Here the installer joins the supply cable to a motor's six leads. Zero is the centre of the box's underside, z up, x toward the cable.

- Frame: seat 70 x 69 mm with M5 threads on a 56 mm square. The rubber between needs a 1.6 mm gap. The box may be turned in quarter steps, and must earth the frame through this joint.
- Leads: three rise on each side, at x = ±18 and y = -18, 0 and 18, with lugs 8 mm wide.
- Terminal board: 32 x 52 mm (along y), two M4 screws at y = ±9. Studs stand 24 mm above its underside, and the leads need room below their lugs.
- Two cable glands M16 x 1.5, 19 mm across flats, on one side.
- An M4 earth terminal.
- Lid: M4 screws on a 76 mm square, outside a seal that needs a flat land 3 mm wide.

IP55. 30,000 a year.

Bosses, windows and a sealing rim in one thin shell mean die casting, in A380. One slide forms the gland side. The walls are about 3 mm thick and drafted.

Two bosses lift the board to z = 8, which leaves room for the leads under their lugs; the studs then end at 32, just below the 33 mm rim. The inside is an octagon 80 mm wide. Its cut corners leave metal for the lid screws outside the seal, and a land about 3.5 mm wide.

The floor has two windows, 14 x 46 mm, at x = ±18, each wide enough for three lugs. Round the frame screws, stops 1.6 mm high set the rubber's gap; left bare, they carry the earth to the frame.

At the glands the wall is thickened to 6.5 mm, for four turns of thread, and their 26 mm pitch clears the hexagons. The earth thread sits on a raised pad beside the wall, with a low cheek that keeps its lug from turning.

The part in FreeCAD (millimetres):

```python
"""Terminal box."""

import FreeCAD as App
import Part
from FreeCAD import Vector
from math import radians, tan

BOX_H = 33
BOX_W, BOX_CORNER, BOX_WALL = 85, 13, 3
RIM_W, RIM_H, RIM_CORNER, BAND_W, BAND_H = 87, 4, 2.5, 86, 2.5
GASKET_GAP = 1.6
STOP_D = 8.2
BOX_ROOM = (BOX_W - 2 * BOX_WALL + 1, 14, 4)  # width, corner, radius
BOX_SCREWS = 56
LID_SCREWS = 76
GLAND_X, GLAND_YS, GLAND_Z, GLAND_BOSS_D = 46, (-13, 13), 15, 21  # for glands M16 x 1.5
BOARD_Z = 8
STUD_PITCH = 18
LUG_REACH = 9
FLOOR_WINDOW = (14, 46)
FLOOR_WINDOW_X = STUD_PITCH / 2 + LUG_REACH
EARTH_Y, EARTH_H, EARTH_PAD, EARTH_CHEEK = -34, 13, (10, 14), (1.8, 3)
PITCH = {3: 0.5, 4: 0.7, 5: 0.8, 6: 1, 8: 1.25, 16: 1.5}
TAP_DRILL, CLEAR = {3: 2.5, 4: 3.3, 5: 4.2, 6: 5, 8: 6.8, 16: 14.5}, {3: 3.4, 4: 4.5, 5: 5.5}
DOWN = Vector(0, 0, -1)


def square(pitch):
    return [(x * pitch / 2, y * pitch / 2) for x in (-1, 1) for y in (-1, 1)]


BOARD_SCREWS = [(0, -STUD_PITCH / 2), (0, STUD_PITCH / 2)]
BOX_HOLES = [  # mouth, direction, thread, thread depth
    *[(Vector(GLAND_X, y, GLAND_Z), Vector(-1, 0, 0), 16, 10) for y in GLAND_YS],
    *[(Vector(x, y, BOX_H), DOWN, 4, RIM_H + BAND_H + 1.5) for x, y in square(LID_SCREWS)],
    *[(Vector(x, y, BOARD_Z), DOWN, 4, BOARD_Z + 1.5) for x, y in BOARD_SCREWS],
    (Vector(0, EARTH_Y, EARTH_H), DOWN, 4, 8),
]


def drilled(holes):
    """What drills and taps take out; threads are plain, at the major diameter."""
    cuts = []
    for at, along, tap, tap_depth in holes:
        r = TAP_DRILL[tap] / 2
        depth = tap_depth + 2.5 * PITCH[tap]  # drilled 2.5 pitches past the thread
        cuts += [
            Part.makeCylinder(tap / 2, tap_depth, at, along),
            Part.makeCylinder(r, depth, at, along),
            Part.makeCone(r, 0, r / tan(radians(59)), at + along * depth, along),
        ]
    return cuts


def rectangle(width, height, centre):
    x, y = width / 2, height / 2
    return [centre + Vector(*p) for p in ((-x, -y, 0), (x, -y, 0), (x, y, 0), (-x, y, 0))]


def octagon(width, corner, z):
    a, b = width / 2, width / 2 - corner
    return [Vector(x, y, z) for x, y in ((a, -b), (a, b), (b, a), (-b, a), (-a, b), (-a, -b), (-b, -a), (b, -a))]


def drafted(points, radius, amount, taper):
    """A prism along z on counterclockwise corner points, rounded, that narrows by the taper angle."""
    wires = []
    for rise, r in ((0, radius), (amount, radius - abs(amount) * tan(radians(taper)))):
        arcs = []
        for before, p, after in zip(points[-1:] + points[:-1], points, points[1:] + points[:1]):
            u, v = (p - before).normalize(), (after - p).normalize()
            start, end = Vector(u.y, -u.x, 0), Vector(v.y, -v.x, 0)
            middle = (start + end).normalize()
            centre = p - middle * (radius / middle.dot(start)) + Vector(0, 0, rise)
            arcs.append(Part.Arc(centre + start * r, centre + middle * r, centre + end * r))
        edges = []
        for arc, following in zip(arcs, arcs[1:] + arcs[:1]):
            edges += [arc.toShape(), Part.LineSegment(arc.EndPoint, following.StartPoint).toShape()]
        wires.append(Part.Wire(edges))
    return Part.makeLoft(wires, True, True)


# shell
body_h = BOX_H - RIM_H - BAND_H
box = drafted(octagon(BOX_W + 0.4, BOX_CORNER, body_h), 7, -body_h, 1)
box = box.makeFillet(1.5, [e for e in box.Edges if e.CenterOfMass.z < 0.01])
outside = []
for top, width, height in ((BOX_H - RIM_H, BAND_W, BAND_H), (BOX_H, RIM_W, RIM_H)):
    outside.append(drafted(rectangle(width, width, Vector(0, 0, top)), RIM_CORNER, -height, 2))
for y in GLAND_YS:
    outside.append(Part.makeCone(GLAND_BOSS_D / 2 + 0.3, GLAND_BOSS_D / 2, 5, Vector(GLAND_X - 5, y, GLAND_Z), Vector(1, 0, 0)))
box = box.multiFuse(outside).removeSplitter()

room_w, room_corner, room_radius = BOX_ROOM
room = drafted(octagon(room_w, room_corner, BOX_H), room_radius, BOX_WALL - BOX_H, 1.5)
room = room.makeFillet(1, [e for e in room.Edges if e.CenterOfMass.z < BOX_WALL + 0.01])
box = box.cut(room)

# bosses and stops
added = [Part.makeCone(4.6, 4.2, BOARD_Z - 1, Vector(x, y, 1)) for x, y in BOARD_SCREWS]
# the earth lug lies between the wall and a cheek
added.append(drafted(rectangle(*EARTH_PAD, Vector(0, EARTH_Y, EARTH_H)), 1, 1 - EARTH_H, -2))
cheek_y = EARTH_Y + EARTH_PAD[1] / 2 - EARTH_CHEEK[0] / 2
added.append(drafted(rectangle(EARTH_PAD[0], EARTH_CHEEK[0], Vector(0, cheek_y, EARTH_H)), 0.8, EARTH_CHEEK[1], 3))
for x, y in square(BOX_SCREWS):  # bare stops that earth the frame
    added.append(Part.makeCone(STOP_D / 2 - 0.05, STOP_D / 2, GASKET_GAP, Vector(x, y, -GASKET_GAP)))
box = box.multiFuse(added).removeSplitter()

# openings
cuts = [drafted(rectangle(*FLOOR_WINDOW, Vector(x, 0, 0)), 3, BOX_WALL, -3) for x in (-FLOOR_WINDOW_X, FLOOR_WINDOW_X)]
for x, y in square(BOX_SCREWS):
    cuts.append(Part.makeCone(CLEAR[5] / 2, CLEAR[5] / 2 + 0.15, GASKET_GAP + BOX_WALL, Vector(x, y, -GASKET_GAP)))
box = box.cut(cuts + drilled(BOX_HOLES))

result = box.removeSplitter()
Part.show(result)
```
